- A handle's steel arm turns on this screw at the end of a fan module.
- Datum: outer face of a steel anchor with a through M3 thread, 3.5 mm long. Only 0.5 mm is free behind it.
- On the screw, from the datum outwards: a wave washer of 5.3 mm bore, pressed to 0.7 mm, then the arm, 3 mm thick with a 5.2 mm hole.
- The washer's squeeze sets the handle's friction, so it must not depend on how hard the screw is tightened.
- The bay's wall is 7 mm from the datum.
- Load: 170 N crosswise at the middle of the arm.
- Quantity: 40,000 a year, two per module.

To keep friction apart from tightening, the screw needs a shoulder that seats on the anchor. The journal is 5 mm across and 3.7 mm long, exactly washer gap plus arm, so the head sets the squeeze.

The M3 thread is 3.5 mm long and ends flush with the back of the anchor. A relief 2.3 mm across and 0.6 mm long under the shoulder lets it seat flat. That is the weakest section. If the shoulder carried nothing, 170 N at 2.8 mm would bend it with 476 N mm, or about 400 MPa, so the screw must be tight. It must also stay so, though the arm rubs under its head at every swing and can work it loose: against that the M3 thread has a dry locking patch. The patch is a coating with no shape of its own, so the model only names it, beside the thread's diameter.

The head is 7 mm across, so it laps the 5.2 mm hole by 0.9 mm all round. At 1.2 mm high it ends 4.9 mm from the datum, clear of the wall. A 2.5 mm hexagon socket runs 2 mm deep, through the head into the journal. I have it cold headed in stainless 304 with a rolled thread.

The part in OpenSCAD (millimetres):

```openscad
// Pivot screw.

$fn = 96;

SHEET = 3;
HEAD_D = 7;  // wide enough to lap the arm round a 5 mm journal
HEAD_H = 1.2;
HEAD_R = 0.4;
ARM_GAP = 0.7;
JOURNAL_D = 5;
JOURNAL_L = SHEET + ARM_GAP;
SOCKET = 2.5;
SOCKET_H = 2;
THREAD_D = 3;  // M3 with a dry locking patch
THREAD_L = 3.5;
RELIEF_D = 2.3;
RELIEF_L = 0.6;

eps = 0.01;

module screw() {
    rotate_extrude()
        polygon(concat(
            [
                [0, -THREAD_L], [THREAD_D / 2, -THREAD_L],
                [THREAD_D / 2, -RELIEF_L], [RELIEF_D / 2, -RELIEF_L],
                [RELIEF_D / 2, 0], [JOURNAL_D / 2, 0],
                [JOURNAL_D / 2, JOURNAL_L], [HEAD_D / 2, JOURNAL_L]
            ],
            // rounded rim of the head
            [for (i = [0 : 16]) let (a = i * 90 / 16) [
                HEAD_D / 2 - HEAD_R + HEAD_R * cos(a),
                JOURNAL_L + HEAD_H - HEAD_R + HEAD_R * sin(a)
            ]],
            [[0, JOURNAL_L + HEAD_H]]
        ));
}

module socket() {
    translate([0, 0, JOURNAL_L + HEAD_H - SOCKET_H])
        cylinder(d = SOCKET / cos(30), h = SOCKET_H + eps, $fn = 6);
}

difference() {
    screw();
    socket();
}
```
